A teaching robot needs a front for its torso through which pupils can see the circuit board. It also holds the speaker and microphone. Children handle it daily, indoors; no drive loads it. Yearly need: 3,000.

Positions are x, z from midway between the back shell's two screw posts, x to the robot's left and z up, with y negative forward from the seam, in mm.

- Back shell: meets at y 0 on an outline 94.6 wide, z −52.6 to 44.8, with a lip 1.5 high set in 0.9. Its two screw posts end at y −0.5, at (±39.8, 0), for 2.6 × 8 screws with heads 5 across.
- Board: front face at y −4.7; plugs along its lower edge reach y −18.7, and their leads bend back at about y −27.
- Speaker: 34 across, 5.8 deep at the rim, at (0, −6.5), rear face at y −22, to be heard clearly.
- Microphone: 6 across, 2.7 deep, at (−22.4, 20).
- Volume trimmer on the board at (−10.4, 16), to be set from outside with a small screwdriver.
- Colour LED on the board at (0, 20), to be seen from the front.

Pupils must see through it and knock it about, so it is clear polycarbonate, moulded with 1.7 mm walls. The front is a shallow dome of 88 mm radius, 33 mm deep, which clears the plugs and their leads.

Two tubes with 5.8 mm bores take the screws down to a 2 mm floor at the seam. An 8 mm screw then bites 6 mm into the post. A web ties each tube to the side wall.

The speaker drops into a ring against four small seats, and washer-head screws in two lugs beside the ring clamp its rim. In front of it are 81 holes of 1.7 mm at 3 mm pitch.

Three more tubes reach back to y −18. One has a 6.2 mm seat for the microphone, one guides a screwdriver to the trimmer, and one gives a view of the LED. All features draw along y, so the mould needs no slide. Roots of ring and tubes are rounded by 0.6 mm, since polycarbonate cracks from sharp corners.

The part in build123d (millimetres):

```python
"""Belly."""

import math
from functools import cache
from build123d import *

SMALL, BOARD_SCREW, MEDIUM, LARGE = 2, 2.2, 2.3, 2.6
CLEARANCE = {SMALL: 2.3, BOARD_SCREW: 2.6, MEDIUM: 2.6, LARGE: 2.9}
PILOT = {SMALL: 1.65, BOARD_SCREW: 1.8, MEDIUM: 1.9, LARGE: 2.15}
ROOT_RADIUS = 0.6
WALL, SHELL_DRAFT, SHELL_EDGE = 1.7, 2, 6
TORSO_TOP, TORSO_BOTTOM = 44.8, -52.6
TORSO_WIDE, TORSO_WIDE_Z = 47.3, -28
ROOF_RADIUS, SIDE_RADIUS, FLOOR_RADIUS = 175, 400, 240
TORSO_TOP_CORNER, TORSO_BOTTOM_CORNER = 7.5, 20
LIP, LIP_HEIGHT, LIP_PLAY = 0.8, 1.5, 0.1
BELLY_DEPTH, BELLY_SPHERE, BELLY_CROWN_Z = 33, 88, -10
TUBE_X = 39.8
TUBE_D = 8.4
TUBE_BORE = 5.8
TUBE_END = -0.5
TUBE_FLOOR = 2
TUBE_WEB = 6.4
SPEAKER_Z, SPEAKER_D, SPEAKER_FRONT, SPEAKER_BACK = -6.5, 34, -27.8, -22
SPEAKER_RING, SPEAKER_LUG_X = 1.4, 20
GRILLE_ROWS, GRILLE_PITCH, GRILLE_HOLE = (3, 5, 7, 9, 11, 11, 11, 9, 7, 5, 3), 3, 1.7
MIC_AT, TRIMMER_AT, LED_AT = (-22.4, 20), (-10.4, 16), (0, 20)
MIC_D, MIC_HEIGHT, PORT_END = 6, 2.7, -18
PORTS = (MIC_AT, 8.4, 5.2), (TRIMMER_AT, 6.4, 4.2), (LED_AT, 7.6, 5.4)  # place, outside, bore


def slope(degrees):
    return math.tan(math.radians(degrees))


def rod(tip, root, d, draft=0):
    """A round boss or core pin, d across at its tip and growing toward its root."""
    run = Vector(root) - Vector(tip)
    plane = Plane(tip, z_dir=run)
    if not draft:
        return Solid.make_cylinder(d / 2, run.length, plane)
    return Solid.make_cone(d / 2, d / 2 + run.length * slope(draft), run.length, plane)


def block(xs, ys, zs):
    low, high = Vector(min(xs), min(ys), min(zs)), Vector(max(xs), max(ys), max(zs))
    return Solid.make_box(*(high - low), Plane(low))


def rib(xs, ys, zs, along, draft=0.6):
    """A rib or core blade. Along its axis the pair is (tip, root); the other pairs hold at the tip."""
    spans, k = [xs, ys, zs], "XYZ".index(along)
    ends = []
    for level, grow in zip(spans[k], (0, abs(spans[k][1] - spans[k][0]) * slope(draft))):
        (a0, a1), (b0, b1) = [(min(s) - grow, max(s) + grow) for s in (spans[(k + 1) % 3], spans[(k + 2) % 3])]
        corners = [(level, a, b) for a, b in ((a0, b0), (a1, b0), (a1, b1), (a0, b1))]
        ends.append(Wire.make_polygon([c[-k:] + c[:-k] for c in corners]))
    return Solid.make_loft(ends, ruled=True)


def room_about(form, fittings, rooted=lambda edge: True):
    """The room inside a shell, less the fittings that stand in it. Their roots are rounded: all, or the edges that rooted picks."""
    with BuildPart() as room:
        add(form)
        add(fittings, mode=Mode.SUBTRACT)
        fillet(room.edges(Select.NEW).filter_by(rooted), ROOT_RADIUS)
    return room.part


def torso_prism(inset, depth):
    """The seam's outline, set in by inset and drawn along y with the shells' draft."""
    with BuildPart() as prism:
        with BuildSketch() as outline:
            Rectangle(120, 120)
            for reach, radius, angle, level in ((TORSO_TOP, ROOF_RADIUS, 90, 0), (-TORSO_BOTTOM, FLOOR_RADIUS, -90, 0),
                                                (TORSO_WIDE, SIDE_RADIUS, 0, TORSO_WIDE_Z), (TORSO_WIDE, SIDE_RADIUS, 180, TORSO_WIDE_Z)):
                with Locations(Pos(0, level) * Rot(0, 0, angle + 180) * Pos(radius - reach, 0)):
                    Circle(radius - inset, mode=Mode.INTERSECT)
            fillet(outline.vertices().group_by(Axis.Y)[-1], TORSO_TOP_CORNER - inset)
            fillet(outline.vertices().group_by(Axis.Y)[0], TORSO_BOTTOM_CORNER - inset)
        extrude(amount=abs(depth), dir=(0, 0, 1))
        draft(prism.faces().filter_by(GeomType.CYLINDER), Plane.XY, SHELL_DRAFT)
    return Rot(0, 0, 180 if depth > 0 else 0) * Rot(90, 0, 0) * prism.part


@cache
def belly_form(inset):
    with BuildPart() as form:
        add(torso_prism(inset, -BELLY_DEPTH - 2))
        with Locations((0, BELLY_SPHERE - BELLY_DEPTH, BELLY_CROWN_Z)):
            Sphere(BELLY_SPHERE - inset, rotation=(0, 0, 90), mode=Mode.INTERSECT)
        fillet(form.faces().filter_by(GeomType.SPHERE)[0].edges(), SHELL_EDGE - inset)
    return form.part


def tube_bores(more=0):
    return [rod((side * TUBE_X, TUBE_END - TUBE_FLOOR + more, 0), (side * TUBE_X, -BELLY_DEPTH, 0), TUBE_BORE + 2 * more, 1) for side in (1, -1)]


def belly_tube(side):
    """A screw tube, with the web that ties it to the side wall."""
    with BuildPart() as tube:
        with BuildSketch(Plane.XZ.offset(-TUBE_END)) as outline:
            with Locations((side * TUBE_X, 0)):
                Circle(TUBE_D / 2)
            with Locations((side * (TUBE_X + 5), 0)):
                Rectangle(10, TUBE_WEB)
            fillet(outline.vertices().filter_by(lambda v: TUBE_X < abs(v.X) < TUBE_X + TUBE_D / 2), 1.5)
        extrude(amount=BELLY_DEPTH, taper=-1)
        add(block((side * (TUBE_X + TUBE_D / 2 - ROOT_RADIUS), side * 60), (TUBE_END - 1.2, 0), (-6, 6)), mode=Mode.SUBTRACT)
    return tube.part


deep = -BELLY_DEPTH - 1
with BuildPart() as ring:
    add(rod((0, SPEAKER_BACK, SPEAKER_Z), (0, deep, SPEAKER_Z), SPEAKER_D + 0.5 + 2 * SPEAKER_RING, 1))
    for side in (1, -1):
        add(rod((side * SPEAKER_LUG_X, SPEAKER_BACK, SPEAKER_Z), (side * SPEAKER_LUG_X, deep, SPEAKER_Z), 4.6, 1))
    add(rod((0, deep - 1, SPEAKER_Z), (0, SPEAKER_BACK, SPEAKER_Z), SPEAKER_D + 0.1, 1), mode=Mode.SUBTRACT)
ports = [rod((x, PORT_END, z), (x, deep, z), outside, 1) for (x, z), outside, _ in PORTS]
speaker_seats = [Pos(0, 0, SPEAKER_Z) * Rot(0, angle, 0) * rib((15.6, SPEAKER_D / 2 + 0.8), (SPEAKER_FRONT, deep), (-1, 1), "Y", 1) for angle in (45, 135, 225, 315)]
room = room_about(belly_form(WALL), [ring.part, *ports, belly_tube(1), belly_tube(-1)], lambda edge: edge.center().Y < TUBE_END - TUBE_FLOOR)
with BuildPart() as belly:
    add(belly_form(0))
    add(room.cut(*speaker_seats), mode=Mode.SUBTRACT)
    rebate = torso_prism(WALL - LIP - LIP_PLAY, -LIP_HEIGHT - LIP_PLAY)
    add(rebate.cut(torso_prism(WALL + 0.1, -5), *[rod((side * TUBE_X, 1, 0), (side * TUBE_X, -5, 0), TUBE_D + 0.4) for side in (1, -1)]), mode=Mode.SUBTRACT)
    with BuildSketch(Plane.XZ.offset(-SPEAKER_FRONT)):
        for row, count in enumerate(GRILLE_ROWS):
            with Locations((0, SPEAKER_Z + GRILLE_PITCH * (row - len(GRILLE_ROWS) // 2))), GridLocations(GRILLE_PITCH, 0, count, 1):
                Circle(GRILLE_HOLE / 2)
    extrude(amount=6, mode=Mode.SUBTRACT)
    add([rod((x, deep, z), (x, PORT_END, z), bore - 0.2, 0.6) for (x, z), _, bore in PORTS], mode=Mode.SUBTRACT)
    add(rod((MIC_AT[0], PORT_END - MIC_HEIGHT, MIC_AT[1]), (MIC_AT[0], PORT_END, MIC_AT[1]), MIC_D + 0.2), mode=Mode.SUBTRACT)
    add(tube_bores(), mode=Mode.SUBTRACT)
    for side in (1, -1):
        add(rod((side * TUBE_X, 1, 0), (side * TUBE_X, -5, 0), CLEARANCE[LARGE]), mode=Mode.SUBTRACT)
        add(rod((side * SPEAKER_LUG_X, SPEAKER_BACK - 5.6, SPEAKER_Z), (side * SPEAKER_LUG_X, SPEAKER_BACK, SPEAKER_Z), PILOT[SMALL], 0.5), mode=Mode.SUBTRACT)

result = belly.part
```
